- Three of these stand between the floor pan and the deck of a 62 kg bench machine and pass its weight to the feet.
- Datum: y from the machine's front, z from the pan's upper face, x from the line of the screws.
- The deck lies at z 120, held on x 0 at y 97, 241 and 385 by M5 screws from above.
- Pan, 2 mm thick, at z 0: M5 screws from below at y 160, 290 and 420.
- Two levelling feet with M8 studs at y 70 and 510, each with a lock nut under the pan.
- Load: on an uneven bench three of the six feet may carry everything. The centre of mass lies near y 355, so a lone rear foot then takes (355 − 70) / 440 of 608 N, about 400 N.
- Cable bundles up to 40 mm thick cross at y 200 and 380, z 45.
- Room: x ±30, y 20 to 540.
- Dry laboratory; 120 a year.

Everything here asks for two flat flanges held 120 mm apart, which is a channel. I saw it from aluminium channel, 120 × 50 × 5 mm, drill and tap the flanges, mill the cable ways and anodise it. All three are alike, so one drilling jig serves.

A 5 mm flange holds six turns of M5 and four of M8. The foot's 400 N is light for that thread, and its lock nut takes out the play.

The length is 490 mm, from y 45 to 535, so that each foot's hole has 25 mm of flange beyond its centre.

The cable ways are 50 mm holes in the web, which leaves room for a rubber edge round a 40 mm bundle. Below each hole 15 mm of web remains above the flange, and 45 mm remains over it.

The model, in FreeCAD:

```python
"""Bearer."""

import FreeCAD as App
import Part
from FreeCAD import Vector

LEFT = Vector(-1, 0, 0)
UP = Vector(0, 0, 1)
DOWN = Vector(0, 0, -1)


def grid(xs, ys, zs):
    """Every point with one of these x, y and z; each is a number or several."""
    xs, ys, zs = ([v] if isinstance(v, (int, float)) else v for v in (xs, ys, zs))
    return [Vector(x, y, z) for x in xs for y in ys for z in zs]


BEARER_H, BEARER_W, BEARER_T = 120, 50, 5
BEARER_Y = (45, 535)
FOOT_Y, FLOOR_SCREW_Y, DECK_BOLT_Y = (70, 510), (160, 290, 420), (97, 241, 385)
BEARER_HOLE_D, BEARER_HOLES = 50, grid(-BEARER_W / 2, (200, 380), 45)  # cable and air ways


def drill(shape, way, points, d, depth):
    """Cut holes into the face that looks this way."""
    return shape.cut([Part.makeCylinder(d / 2, depth, p, way * -1) for p in points])


BEARER_SECTION = [(-BEARER_W / 2, 0), (BEARER_W / 2, 0), (BEARER_W / 2, BEARER_T), (BEARER_T - BEARER_W / 2, BEARER_T), (BEARER_T - BEARER_W / 2, BEARER_H - BEARER_T),
                  (BEARER_W / 2, BEARER_H - BEARER_T), (BEARER_W / 2, BEARER_H), (-BEARER_W / 2, BEARER_H)]

points = [Vector(x, BEARER_Y[0], z) for x, z in BEARER_SECTION]
section = Part.Face(Part.makePolygon(points + points[:1]))
bearer = section.extrude(Vector(0, BEARER_Y[1] - BEARER_Y[0], 0))
bearer = drill(bearer, UP, grid(0, DECK_BOLT_Y, BEARER_H), 5, BEARER_T)
bearer = drill(bearer, DOWN, grid(0, FOOT_Y, 0), 8, BEARER_T)
bearer = drill(bearer, DOWN, grid(0, FLOOR_SCREW_Y, 0), 5, BEARER_T)
bearer = drill(bearer, LEFT, BEARER_HOLES, BEARER_HOLE_D, BEARER_T)

result = bearer
Part.show(result)
```
